This housing guides two gripper jaws and holds the air cylinder that drives them. Datum: cylinder axis, y back from the gripper's front face, x across, z up.

- Jaws: 27.94 deep × 33.94 high, centred at y = 19, sliding 16 mm along x. Inboard, their tongues lie beyond z = ±8.3.
- Wedge between the tongues: 22.92 wide, y = 21.5 to 32.5, moves 16 forward, must not turn.
- Front plate on y = 5: M6 at x = ±10.5 and ±36, z = ±22.
- Rod bush: 22.06 seat, 31.5 head resting at y = 38.5.
- Piston: 49.8 diameter, front edge from y = 61 to 45, where it stops.
- Closing spring: 41.5 diameter, seated at y = 38.5, pushes the piston back.
- Cover on y = 93.5: M8 at (±37, ±20.5); 6 mm dowels at (±24, 23); air at (35, 8) and (35, −6); 4 mm sensor at (−16.5, −26.5).
- Jaw rings: 32 × 38, radius 4, x = ±40 to ±43.7.
- Room: 90 wide, 65 high.
- 7 bar; from each jaw 31 N·m by the payload and up to 114 N·m by the grip; coolant outside.
- 150 a year.

Sliding jaws and a cylinder in one piece ask for a light metal with a hard skin, so I mill it from 7075 and hard anodise it.

The jaw channel, 28 × 34 mm, runs through the full width and is open at the front, where a cutter reaches every guide face. Two posts, 9.7 mm wide and 16.54 mm high, stand in it. They back the tongues, and the 23 mm between them keeps the wedge square.

The 50 mm bore and the bush seat are cut in one holding, so rod and piston share an axis. At y = 45 the bore steps in to stop the piston. From y = 82 it opens to 50.7 mm behind a 30° lead, which takes the piston seal past the air inlet at assembly. This leaves 3.7 mm of wall beside the sensor's bore: 0.7 × 50.7 / (2 × 3.7) = 4.8 MPa at 7 bar.

Grooves for the jaw rings have a lip 0.5 mm high on the outside, to snap over.

The part in CadQuery (millimetres):

```python
"""Body."""

import math
import cadquery as cq

RIGHT = (1, 0, 0)
LEFT = (-1, 0, 0)
BACK = (0, 1, 0)
FRONT = (0, -1, 0)
UP = (0, 0, 1)
SIDES = (1, -1)
TAP_DRILL = {3: 2.5, 4: 3.3, 5: 4.2, 6: 5, 8: 6.8}
DRILL_POINT = 118
EDGE = 0.3
LEAD_IN = 0.5


class Holes:
    def __init__(self, kind, mouths, way, d, depth, pilot=0):
        self.kind, self.mouths, self.way = kind, mouths, way
        self.d, self.depth, self.pilot = d, depth, pilot


BODY_W, BODY_H, BODY_END = 89, 59, 93.5
AXIS_Z = BODY_H / 2
PLATE_T = 5
PLATE_SCREWS = [(s * x, t * 22) for t in SIDES for s in SIDES for x in (10.5, 36)]
GUIDE_DEPTH, GUIDE_H = 28, 34  # jaw channel
GUIDE_END = PLATE_T + GUIDE_DEPTH
GUIDE_Y = PLATE_T + GUIDE_DEPTH / 2
GLAND_X, GLAND_W, GLAND_DEPTH, GLAND_R = 40, 3.7, 2, 4  # the guide ends at this groove for the jaw's wiper and seal
GLAND_LIP = 0.5  # the rings snap in over it from outside; it stands 1.5 clear of the jaw and bears nothing
BORE_D, BORE_START = 50, 45
ENTRY_D, ENTRY_Y, ENTRY_ANGLE = 50.7, 82, 30  # leads the piston seal past the inlet and into the bore
ENTRY_L = (ENTRY_D - BORE_D) / 2 / math.tan(math.radians(ENTRY_ANGLE))
SPRING_SEAT_D, SPRING_SEAT_Y = 43.5, 38.5
BUSH_D = 22
BUSH_SEAL_D = 26  # seat of O-ring 22 x 1.5 under the head
WEDGE_W = 23
JAW_PLAY = 0.06
TONGUE_Z = 8.3
POST_END, POST_H, POST_GAP = 21.2, 2 * TONGUE_Z - JAW_PLAY, 1  # air and grease pass through the gap under the front plate
POST_W, POST_X = POST_END - WEDGE_W / 2, (POST_END + WEDGE_W / 2) / 2
BLOCK_SCREWS = [(s * 37, t * 20.5) for s in SIDES for t in SIDES]
BLOCK_DOWELS, BLOCK_DOWEL_D, BLOCK_DOWEL_L = [(s * 24, 23) for s in SIDES], 6, 16
OPEN_Z, CLOSE_Z = 8, -6
OPEN_INLET_Y = 84
CLOSE_INLET_Y = 42
DUCT_X = 35
DUCT_D = 4
DUCTS = [(DUCT_X, OPEN_Z), (DUCT_X, CLOSE_Z)]
FACE_SEAL_DEPTH = 1.15  # for a cord of 1.5
SWITCH_X, SWITCH_Z = -16.5, -26.5
C_SLOT_D, C_SLOT_MOUTH, C_SLOT_L = 4.3, 3, 25  # the usual C-slot for 4 mm switches


def at_y(y, points):
    return [(x, y, z) for x, z in points]


BODY_HOLES = {
    "front plate screws": Holes("tapped", at_y(PLATE_T, PLATE_SCREWS), BACK, 6, 13, 16),
    "block screws": Holes("tapped", at_y(BODY_END, BLOCK_SCREWS), FRONT, 8, 16, 20),
    "block dowels": Holes("reamed", at_y(BODY_END, BLOCK_DOWELS), FRONT, BLOCK_DOWEL_D - 0.02, BLOCK_DOWEL_L / 2, 10),
    "face seal seats": Holes("flat", at_y(BODY_END, DUCTS), FRONT, 11, FACE_SEAL_DEPTH),
    "opening duct": Holes("drilled", at_y(BODY_END, DUCTS[:1]), FRONT, DUCT_D, 13),
    "closing duct": Holes("drilled", at_y(BODY_END, DUCTS[1:]), FRONT, 7, 53),
    "sensor bore": Holes("drilled", [(SWITCH_X, BODY_END, SWITCH_Z)], FRONT, C_SLOT_D, C_SLOT_L),
    "grease hole and vent": Holes("tapped", [(s * 23.5, GUIDE_END, -AXIS_Z) for s in SIDES], UP, 5, 7, 25),
    "opening cross hole": Holes("tapped", [(BODY_W / 2, OPEN_INLET_Y, OPEN_Z)], LEFT, 5, 7, 9),
    "opening inlet": Holes("drilled", [(BODY_W / 2, OPEN_INLET_Y, OPEN_Z)], LEFT, 2.8, 22),
    "closing inlet": Holes("tapped", [(BODY_W / 2, CLOSE_INLET_Y, CLOSE_Z)], LEFT, 5, 9, 26),
}


def facing(origin, way):
    """A place whose z points along way."""
    return cq.Plane(origin=origin, xDir=UP if way[0] else RIGHT, normal=way).location


def pilot_d(holes):
    """The drill that goes before a tap or reamer."""
    return TAP_DRILL[holes.d] if holes.kind == "tapped" else round(holes.d) - (0.2 if holes.d < 13 else 0.5)


def point_l(d):
    return d / 2 / math.tan(math.radians(DRILL_POINT / 2))


def cut_holes(part, table):
    """Sinks each set of holes into the part."""
    for holes in table.values():
        d, depth = (pilot_d(holes), holes.pilot) if holes.pilot else (holes.d, holes.depth)
        r = holes.d / 2
        mouth = [(r + EDGE, 0), (r, EDGE)] if holes.kind == "reamed" else [(r, 0)]
        tip = depth + point_l(d) if holes.pilot or holes.kind == "drilled" else depth
        outline = dict.fromkeys([(0, 0), *mouth, (r, holes.depth), (d / 2, holes.depth), (d / 2, depth), (0, tip)])
        hole = cq.Workplane("XZ").polyline(list(outline)).close().revolve(360, (0, 0, 0), (0, 1, 0)).val()
        for place in holes.mouths:
            part = part.cut(cq.Workplane(obj=hole.moved(facing(place, holes.way))))
    return part


def gland_section(grow=0.0):
    return (
        cq.Sketch()
        .rect(GUIDE_DEPTH + 2 * (GLAND_DEPTH + grow), GUIDE_H + 2 * (GLAND_DEPTH + grow))
        .vertices()
        .fillet(GLAND_R + grow)
        .reset()
    )


def cut_glands(part):
    """The groove round each jaw, and the lip before it, run on unbroken from the body into the front plate."""
    groove, lip, mouth = gland_section(), gland_section(-GLAND_LIP), gland_section(EDGE - GLAND_LIP)
    for s in SIDES:
        start = cq.Workplane("YZ", origin=(s * GLAND_X, GUIDE_Y, 0))
        edge = cq.Workplane("YZ", origin=(s * (BODY_W / 2 - EDGE), GUIDE_Y, 0))
        part = (
            part
            .cut(start.placeSketch(groove).extrude(s * GLAND_W))
            .cut(start.placeSketch(lip).extrude(s * (BODY_W / 2 - GLAND_X)))
            .cut(edge.placeSketch(lip, mouth.moved(cq.Location(cq.Vector(0, 0, s * EDGE)))).loft(ruled=True))
        )
    return part


seal_y = SPRING_SEAT_Y - FACE_SEAL_DEPTH
cylinder = (
    cq.Workplane("XY")
    .polyline([
        (0, GUIDE_END), (BUSH_D / 2, GUIDE_END), (BUSH_D / 2, seal_y - EDGE), (BUSH_D / 2 + EDGE, seal_y),
        (BUSH_SEAL_D / 2, seal_y), (BUSH_SEAL_D / 2, SPRING_SEAT_Y),
        (SPRING_SEAT_D / 2, SPRING_SEAT_Y), (SPRING_SEAT_D / 2, BORE_START), (BORE_D / 2, BORE_START),
        (BORE_D / 2, ENTRY_Y - ENTRY_L), (ENTRY_D / 2, ENTRY_Y),
        (ENTRY_D / 2, BODY_END - EDGE), (ENTRY_D / 2 + EDGE, BODY_END), (0, BODY_END),
    ])
    .close()
    .revolve(360, (0, 0, 0), (0, 1, 0))
)
guide = (
    cq.Workplane("YZ")
    .polyline([
        (PLATE_T, -GUIDE_H / 2 - LEAD_IN), (PLATE_T + LEAD_IN, -GUIDE_H / 2), (GUIDE_END, -GUIDE_H / 2),
        (GUIDE_END, GUIDE_H / 2), (PLATE_T + LEAD_IN, GUIDE_H / 2), (PLATE_T, GUIDE_H / 2 + LEAD_IN),
    ])
    .close()
    .extrude(BODY_W / 2, both=True)
)
posts = (
    cq.Workplane("XZ", origin=(0, GUIDE_END, 0))
    .pushPoints([(s * POST_X, 0) for s in SIDES])
    .rect(POST_W, POST_H)
    .extrude(GUIDE_DEPTH - POST_GAP)
    .faces("<Y")
    .edges()
    .chamfer(LEAD_IN)
)
switch_slot = (
    cq.Workplane("XY", origin=(SWITCH_X, BODY_END, -AXIS_Z))
    .slot2D(2 * C_SLOT_L - C_SLOT_MOUTH, C_SLOT_MOUTH, 90)
    .extrude(AXIS_Z + SWITCH_Z)
)

body = (
    cq.Workplane("XZ", origin=(0, PLATE_T, 0))
    .rect(BODY_W, BODY_H)
    .extrude(PLATE_T - BODY_END)
    .edges("not |Y")
    .chamfer(EDGE)
    .cut(guide)
    .union(posts)
)
body = cut_glands(body).cut(cylinder)
body = cut_holes(body, BODY_HOLES).cut(switch_slot)

result = body
```
